- Upper half of the case that hangs a Wi-Fi camera under a toy drone.
- Datum: middle of the case's seam; z up, lens toward -y.
- The drone's flat belly lies at z = 6.5. It has a 4 mm peg, 1.5 mm long, at (0, 5) and pilot holes for 1.7 × 5 mm screws at (±17, 0).
- Lower half: rim 24 × 38 mm, corners 5 mm.
- Camera board: 20 × 26 × 0.8 mm, centred at (0, 3.5, 0), with 2 mm holes at (5, 12) and (-5, -4). Two 1.7 × 6 mm screws come up through the lower half and these holes, their tips at z = 4.4.
- Lens: 8.5 mm square block, 5 mm long, from y = -9.5 forward; 7 mm barrel out through the front.
- Three-core lead leaves at x = -12, y = 12.
- Camera mass 3.4 g; hard landings.
- 100,000 a year.

The case carries only a few grams, so it is a thin ABS cup with a 1.1 mm wall, moulded to match the lower half's rim.

The belly screws have to be reached with the case closed, so they sit in ears outside it, at x = ±17. Each ear is a 4.1 mm well with a 1.2 mm floor under the belly, and two webs tie it to the cup. A 4.2 mm hole takes the belly's peg.

Two 3.6 mm bosses come down to the board's upper face and take the case screws, so the same screws clamp the board and close the case. The lens block sits in two crossed ribs notched 0.1 mm clear on each side, which keeps it from turning. Half of a 7.2 mm window is cut in the front for the barrel. A notch in the side rim lets the lead out.

The model, in CadQuery:

```python
"""Camera top."""

from math import radians, tan
import cadquery as cq

RIB = 1
CORE_DRAFT = 0.6
SKIN_DRAFT = 3
PILOT = 1.35
CLEAR = 1.9
BOSS_D = 3.6
WELL_D = 4.1
JOINT_FLOOR = 1.2
PLAY = 0.2
CAMERA_Y, CAMERA_W, CAMERA_L, CAMERA_HALF, CAMERA_CORNER, CAMERA_EDGE, CAMERA_WALL = -5, 24, 38, 6.5, 5, 2, 1.1
CAMERA_EAR_X = 17
CAMERA_SCREWS = [(5, 12), (-5, -4)]
CAMERA_BOARD_Y = 3.5
CAMERA_BOARD_L = 26
CAMERA_BOARD_T = 0.8
LENS_BLOCK = 8.5
LENS_BLOCK_L = 5
LENS_D = 7
CAMERA_PEG_D, CAMERA_LEAD_Y, LENS_BACK = 4, 12, CAMERA_BOARD_L / 2 - CAMERA_BOARD_Y


def post(points, d, tip, root):
    """A drafted round post or hole along z: d across at the height tip, wider toward the height root."""
    height = abs(root - tip)
    cone = cq.Solid.makeCone(
        d / 2,
        d / 2 + height * tan(radians(CORE_DRAFT)),
        height,
        cq.Vector(0, 0, tip),
        cq.Vector(0, 0, root - tip),
    )
    return cq.Workplane("XY").pushPoints(points).eachpoint(lambda loc: cone.moved(loc))


def pad(points, length, width, tip, root, corner=0, draft=CORE_DRAFT):
    """A drafted block or pocket along z, of that size at the height tip."""
    ends = []
    for z in (tip, root):
        more = abs(z - tip) * tan(radians(draft))
        end = cq.Sketch().rect(length + 2 * more, width + 2 * more)
        if corner:
            end = end.vertices().fillet(corner + more).reset()
        ends.append(end.moved(cq.Location(cq.Vector(0, 0, z))))
    block = cq.Workplane("XY").placeSketch(*ends).loft(ruled=True).val()
    return cq.Workplane("XY").pushPoints(points).eachpoint(lambda loc: block.moved(loc))


def camera_cup(wall=0):
    shrink = 2 * wall + 2 * (CAMERA_HALF - wall) * tan(radians(SKIN_DRAFT))
    return (
        pad([(0, 0)], CAMERA_W - shrink, CAMERA_L - shrink, CAMERA_HALF - wall, 0, CAMERA_CORNER - shrink / 2, SKIN_DRAFT)
        .faces(">Z")
        .edges()
        .fillet(CAMERA_EDGE - wall)
    )


def lens_seat(body):
    """Two crossed ribs, notched for the lens's block, and half of the window for its barrel."""
    root = CAMERA_HALF - CAMERA_WALL
    y = -LENS_BACK - LENS_BLOCK_L / 2
    block = cq.Workplane("XY", origin=(0, y, 0)).box(LENS_BLOCK + PLAY, LENS_BLOCK_L + PLAY, LENS_BLOCK + PLAY)
    barrel = cq.Workplane("XZ", origin=(0, -CAMERA_L / 2, 0)).circle(LENS_D / 2 + 0.1).extrude(2, both=True)
    return (
        body.union(pad([(0, y)], LENS_BLOCK + 2.6 * RIB, RIB, LENS_BLOCK / 4, root))
        .union(pad([(0, y)], RIB, LENS_BLOCK_L + 2.6 * RIB, LENS_D / 2 + 0.1, root))
        .cut(block)
        .cut(barrel)
    )


ears = [(CAMERA_EAR_X, 0), (-CAMERA_EAR_X, 0)]

top = (
    camera_cup()
    # webs to the ears
    .union(pad([(0, BOSS_D / 2), (0, -BOSS_D / 2)], 2 * CAMERA_EAR_X, RIB, CAMERA_HALF - CAMERA_EDGE, 0))
    .cut(camera_cup(CAMERA_WALL))
    .union(post(ears, WELL_D + 2 * RIB, CAMERA_HALF, 0))
    .cut(post(ears, WELL_D, CAMERA_HALF - JOINT_FLOOR, 0))
    .cut(post(ears, CLEAR, CAMERA_HALF, 0))
    .union(post(CAMERA_SCREWS, BOSS_D, CAMERA_BOARD_T / 2, CAMERA_HALF - CAMERA_WALL))
    .cut(post(CAMERA_SCREWS, PILOT, CAMERA_HALF - CAMERA_WALL - 0.3, 0))
    # for the belly's peg
    .cut(post([(0, -CAMERA_Y)], CAMERA_PEG_D + PLAY, CAMERA_HALF, 0))
    .cut(pad([(-CAMERA_W / 2, CAMERA_LEAD_Y)], 4, 3, 1.8, 0, draft=SKIN_DRAFT))
)

result = lens_seat(top)
```
